This box holds the cells low in the rear frame of a toy car. Datum: rear axle centre; x left, y rearward, z up.

- Six AA cells, at most 14.5 × 50.5, lie along y in three rows of two, axes at z = −15.
- Sprung contact plates, 0.2 thick and 14.6 high, 13.4 or 28 wide, stand at both ends and in the middle. Plus poles meet dimples 0.24 high.
- A reversed cell must not make contact.
- The frame's opening is 48.8 wide, up to z = −4.8. Its grooves run from y = −63 to −18.3, z = −22.5 to −20.5, and out to x = ±27.5.
- A 2 mm door closes the underside at z = −22.4, with a 19.4 wide tongue in front and an M3 screw and nut at y = −13. Two ribs on its inner face, at x = ±7.3, stand 4.3 high. A washer 6 × 0.6 above the door keeps the screw in it, and two pegs of the frame, 0.4 above the nut, keep the nut in its place.
- Two solder tags leave through the top, and one 1.6 mm lead runs rearward along it.
- Free length: y = −135 to −4.
- 50,000 a year; dropped and handled by children.

The cells set the size. Three rows at 14.6 pitch and two cells end to end need 43.7 × 101 mm; the inside is about 45 × 107, which leaves room for contacts at both ends and in the middle.

I mould it in ABS, open downward, so that posts, lips and contact slots all draw toward the door. Only the tongue's slot needs a side core. Walls are 1.6 mm.

The contact slots taper and close on the plate at their root, so the plates need no fasteners. In front of each plate stand lips about 0.9 mm thick, which begin 4.6 mm from a cell's axis, on one or both sides. A plus pole passes them; the flat end of a reversed cell is wider and stops there, short of the 0.24 mm dimple.

A 1.8 mm flange on each side slides into the frame's grooves. The M3 nut sits in a hexagon pocket behind the box, and a hoop in front takes the door's tongue. A gutter on top guides the minus lead. The thickening under it is 4.6 wide and reaches down to z = −8.8. With square edges it would overlap the upper corners of the middle plates at x = 0 and −14.6 by 0.8 mm, although these corners are chamfered by 2 mm. The plates would stop there and stand 0.7 mm out of the rim, in the door's way. So the thickening has 1.2 mm chamfers at 45° round its lower edges; that clears the plates by 0.4 mm in height and leaves 1 mm of plastic beside the gutter.

The part in build123d (millimetres):

```python
"""Battery box. Each cell has its own place between two contacts."""

import math
from build123d import *

SKIN = 1.8
DRAFT, RIB_DRAFT = 1, 0.6
PLAY = 0.3
CELL_PITCH = 14.6
BAY_Y, BAY_W, BAY_RIM, BAY_TOP = (-128.3, -18), 24.2, -22.4, -5.6
BAY_FLANGE, BAY_MIDDLE, BAY_CEILING = (-63, -18.3, 27.4), sum(BAY_Y) / 2, BAY_TOP - 1.6
DOOR_SCREW_Y, DOOR_T, DOOR_TONGUE, NUT_Z, RETAINER = -13, 2, 3.6, BAY_RIM + 2.8, (6, 0.6)
DOOR_RIBS_IN = 4.3
CONTACT_T = 0.2
CONTACT_W = 13.4
CONTACT_Y = (BAY_Y[0] + 1.78, BAY_Y[1] - 1.78)
LIP_T = 0.9
LIP_REACH = 4.6
GUTTER = (-CELL_PITCH / 2, BAY_Y[0] + 5, -36)  # for the minus lead, on top of the box


def tan(degrees):
    return math.tan(math.radians(degrees))


def polar(r, degrees, about=(0, 0)):
    return about[0] + r * math.cos(math.radians(degrees)), about[1] + r * math.sin(math.radians(degrees))


def heading(a, b):
    return math.degrees(math.atan2(b[1] - a[1], b[0] - a[0]))


def outline(corners, z, inset=0.0):
    """The closed line through the corners at height z, moved inward by inset."""
    if sum(a[0] * b[1] - a[1] * b[0] for a, b in zip(corners, corners[1:] + corners[:1])) < 0:
        corners = corners[::-1]
    points, arcs = [Vector(c[0], c[1], z) for c in corners], []
    for k, corner in enumerate(corners):
        come, go = (points[k] - points[k - 1]).normalized(), (points[(k + 1) % len(points)] - points[k]).normalized()
        inward = Vector(-come.Y - go.Y, come.X + go.X)
        tip, way = points[k] + inward * inset / (1 + come.dot(go)), math.copysign(1, come.cross(go).Z)
        radius = max(corner[2] - way * inset, 0.3) if len(corner) > 2 and corner[2] else 0
        half = math.acos(min(come.dot(go), 1)) / 2
        arcs.append((tip - come * radius * math.tan(half), tip + inward.normalized() * way * radius * (1 / math.cos(half) - 1), tip + go * radius * math.tan(half)))
    edges = []
    for arc, following in zip(arcs, arcs[1:] + arcs[:1]):
        if (arc[0] - arc[2]).length > 1e-6:
            edges.append(Edge.make_three_point_arc(*arc))
        if (arc[2] - following[0]).length > 1e-6:
            edges.append(Edge.make_line(arc[2], following[0]))
    return Wire(edges)


def slab(corners, z0, z1, inset=0.0, draft=DRAFT):
    """The outline extruded from z0 to z1; it narrows toward z1 by the draft."""
    if not draft:
        return Solid.extrude(Face(outline(corners, z0, inset)), (0, 0, z1 - z0))
    return Solid.make_loft([outline(corners, z0, inset), outline(corners, z1, inset + abs(z1 - z0) * tan(draft))], True)


def cone(at, d, z0, z1, draft=RIB_DRAFT):
    """A round post or hole of diameter d at z0; it narrows toward z1 by the draft."""
    plane, high = Plane((at[0], at[1], z0), x_dir=(1, 0, 0), z_dir=(0, 0, z1 - z0)), abs(z1 - z0)
    return Solid.make_cone(d / 2, d / 2 - high * tan(draft), high, plane) if draft else Solid.make_cylinder(d / 2, high, plane)


def rod(at, d, z0, z1):
    return cone(at, d, z0, z1, 0)


def rect(x0, x1, y0, y1, r=0):
    return [(x0, y0, r), (x1, y0, r), (x1, y1, r), (x0, y1, r)]


def strip(a, b, width, ends=False):
    """Corners of a bar from a to b; with ends it is rounded about these points."""
    way, r = heading(a, b), width / 2 * ends
    a, b = polar(-r, way, a), polar(r, way, b)
    return [(*polar(s * width / 2, way + 90, p), r) for p, s in ((a, -1), (b, -1), (b, 1), (a, 1))]


def block(x0, x1, y0, y1, z0, z1):
    return slab(rect(x0, x1, y0, y1), z0, z1, draft=0)


def rib(a, b, tip, root, thick=1.2):
    return slab(strip(a, b, thick), tip, root, draft=-RIB_DRAFT)


def hexagon(at, across, z0, z1, turn=0, draft=0):
    return slab([polar(across / math.sqrt(3), turn + 60 * k, at) for k in range(6)], z0, z1, draft=draft)


def grow(*solids):
    add(list(solids))


def carve(*solids):
    add(list(solids), mode=Mode.SUBTRACT)


def tongue_slot():
    return block(-10, 10, BAY_Y[0] - DOOR_TONGUE, BAY_Y[0] + 3, BAY_RIM - DOOR_T - 0.3, BAY_RIM)


def contact_guides(y, faces, posts, foot=BAY_RIM + 1):
    """Posts between the rows and at the walls, with lips that hold the contacts' edges; faces: the ways along the bay in which the plate at y is free."""
    root, inner, side = BAY_CEILING + 0.5, CELL_PITCH / 2 - LIP_REACH, CELL_PITCH + CONTACT_W / 2 + 0.1
    guides = [(x, 1, x - inner, x + inner, foot) for x in posts] + [(s * (side + 0.8), 1.6, s * (CELL_PITCH + LIP_REACH), s * (BAY_W - 1), BAY_RIM + 1) for s in (1, -1)]
    for x, thick, a, b, tip in guides:
        lip = CONTACT_T / 2 + (root - tip) * tan(RIB_DRAFT) + LIP_T / 2  # the slot closes on the plate at its root
        grow(rib(*((x, y + s * (lip if s in faces else 0.8)) for s in (1, -1)), tip, root, thick), *(rib((a, y + s * lip), (b, y + s * lip), tip, root, LIP_T) for s in faces))


def battery_tags():
    """Where the solder tags of minus and plus stand out of the box."""
    return [(-CELL_PITCH, CONTACT_Y[0] + CONTACT_T / 2), (CELL_PITCH, CONTACT_Y[1] - CONTACT_T / 2)]


plan, lug, (x, y0, y1) = rect(-BAY_W, BAY_W, *BAY_Y, 1.9), (0, DOOR_SCREW_Y), GUTTER
with BuildPart() as box:
    grow(slab(plan, BAY_RIM, BAY_TOP, draft=RIB_DRAFT), block(-BAY_FLANGE[2], BAY_FLANGE[2], *BAY_FLANGE[:2], BAY_RIM, BAY_RIM + SKIN))
    grow(slab(rect(-4.8, 4.8, BAY_Y[1] - 1, DOOR_SCREW_Y + 4.8, 1), BAY_RIM, NUT_Z + 2.4))
    grow(*(slab(rect(-13, 13, BAY_Y[0] + 1.6 - DOOR_TONGUE, BAY_Y[0] + 1.6), BAY_RIM, BAY_RIM + z) for z in (2, -DOOR_T - 2.3)))  # hoop for the door's tongue
    carve(slab(plan, BAY_RIM, BAY_CEILING, 1.6, RIB_DRAFT), tongue_slot())
    carve(rod(lug, 3.3, -30, 0), hexagon(lug, 5.65, NUT_Z, NUT_Z + 3), rod(lug, RETAINER[0] + 0.6, BAY_RIM, BAY_RIM + RETAINER[1] + 0.2))
    contact_guides(CONTACT_Y[0] + CONTACT_T / 2, [1], [-CELL_PITCH / 2])
    contact_guides(CONTACT_Y[1] - CONTACT_T / 2, [-1], [CELL_PITCH / 2])
    contact_guides(BAY_MIDDLE, [1, -1], [-CELL_PITCH / 2, CELL_PITCH / 2], BAY_RIM + DOOR_RIBS_IN + PLAY)
    grow(*(rib((CELL_PITCH / 2, BAY_MIDDLE + s * 5), (CELL_PITCH / 2, BAY_MIDDLE + s * 42), BAY_RIM + 11.6, BAY_CEILING + 0.5, 1) for s in (1, -1)))
    under, edge = rect(x - 2.3, x + 2.3, y0 - 1.3, y1 + 1.3), BAY_TOP - 2
    grow(slab(under, edge, BAY_CEILING + 0.5, draft=0), slab(under, edge, edge - 1.2, draft=45))  # under the gutter; chamfered to clear the middle plates' corners
    carve(block(x - 1, x + 1, y0, y1, BAY_TOP - 1.9, BAY_TOP))
    carve(*(block(x - 1.5, x + 1.5, y - 0.25, y + 0.25, BAY_CEILING - 0.1, 0) for x, y in battery_tags()))

result = box.part
```
